The front of a serving robot's thin ABS skirt needs two points, 55° to either side of straight ahead, where it is held down to the base plate. Radii are from the robot's centre, heights from the ground.
- Base plate: top face at 80 mm. An M4 screw comes up through it at 232 mm radius and reaches 4.4 mm past the face.
- Skirt: its inside is about 249 mm in radius at 114 mm height and 245 mm at 174 mm, and curves between. The part is bonded to it.
- A level ABS floor, already in the skirt, has its underside at 174 mm. The part must find its height from this floor.
- Load: a 40 N push on the skirt in any direction, taken by one block.
- The skirt comes off for service, so the screw must stand repeated use.
- 120 a year, one shape for both sides.

The back has to match a wall that curves both ways, which a powder print in PA12 gives without a tool. The block is 36 mm wide and follows the skirt with 0.15 mm left for glue. That is over 3,000 mm² of bond, so 40 N spread evenly puts only about 0.01 MPa on it. A push level with either end of the bond, 47 mm from its middle, also pries: 40 × 47 / (36 × 94² / 6) adds 0.035 MPa. The worst spot then sees about 0.05 MPa, still little for a glue.

Its top butts against the level floor in the skirt, so the block can't be glued at the wrong height. Its foot stands on the base plate.

The foot is 14 mm high and reaches inward to 224 mm radius, 8 mm past the screw's axis. A 5 mm hole, 10 mm deep, takes a melted-in M4 brass insert, since bare nylon threads would wear. Above the foot the block slopes back to a pad about 6 mm thick.

CAD program (CadQuery, mm):

```python
"""Skirt block. Butts against the level floor in the skirt, which sets its height.

Drawn straight ahead of the robot's centre, toward -y, with the skirt turned 55 degrees to suit; z is the height from the ground.
"""

import math
import cadquery as cq

SKIRT_Z, BODY_STEP = 40, 75
BODY_ROWS = [(256, 0), (254, 0), (248, 0), (238, -9), (223, -23), (201, -37), (164, -56), (120, -73),
             (89, -77), (72, -71), (62, -60), (55, -50), (48, -38), (40, -27), (34, -16), (35, -17)]
WALL = 4
GLUE = 0.15
SLOT_LOW = 174
BLOCK_TURNS = (55, 305)
BLOCK_SCREW_R = 232
PLATE_Z = 70
PLATE_T = 10
PLATE_TOP = PLATE_Z + PLATE_T


def row(z):
    """Radius and middle y of the body at a height: a cubic B-spline on BODY_ROWS."""
    k = min(max(int((z - SKIRT_Z) // BODY_STEP), 0), len(BODY_ROWS) - 2)
    t = (z - SKIRT_Z) / BODY_STEP - k
    ends = [tuple(2 * a - b for a, b in zip(*pair)) for pair in (BODY_ROWS[:2], BODY_ROWS[:-3:-1])]
    near = [ends[0], *BODY_ROWS, ends[1]][k:k + 4]
    shares = ((1 - t) ** 3, 3 * t ** 3 - 6 * t * t + 4, -3 * t ** 3 + 3 * t * t + 3 * t + 1, t ** 3)
    return [sum(s * r[i] for s, r in zip(shares, near)) / 6 for i in (0, 1)]


def ring(z, under=0):
    """Half width, half depth and middle y of the section that lies so far under the skin."""
    (r, y), (r1, y1) = row(z), row(z + 0.01)
    dr, dy = (r1 - r) * 100, (y1 - y) * 100
    front, rear = y - r + under * math.hypot(1, dy - dr), y + r - under * math.hypot(1, dy + dr)
    return r - under * math.hypot(1, dr), (rear - front) / 2, (rear + front) / 2


def skin(low, top, under=0):
    """The solid body between two heights."""
    count = max(round((top - low) / 25), 4)
    circle = cq.Wire.makeCircle(1, cq.Vector(0, 0, 0), cq.Vector(0, 0, 1))
    sections = []
    for z in (low + (top - low) * k / count for k in range(count + 1)):
        wide, deep, y = ring(z, under)
        sections.append(circle.transformGeometry(cq.Matrix([[0, -wide, 0, 0], [deep, 0, 0, y], [0, 0, 1, z]])))
    return cq.Workplane(obj=cq.Solid.makeLoft(sections))


low, top = -BLOCK_SCREW_R + 8, SLOT_LOW - GLUE
block = (
    cq.Workplane("YZ")
    .polyline([(-270, PLATE_TOP), (low, PLATE_TOP), (low, PLATE_TOP + 14), (-243, PLATE_TOP + 34), (-239, top), (-270, top)])
    .close()
    .extrude(18, both=True)
    .intersect(skin(PLATE_Z, SLOT_LOW, WALL + GLUE).rotate((0, 0, 0), (0, 0, 1), -BLOCK_TURNS[0]))
)
screw_hole = cq.Workplane("XY", origin=(0, -BLOCK_SCREW_R, PLATE_TOP)).circle(2.5).extrude(10)

result = block.cut(screw_hole)
```
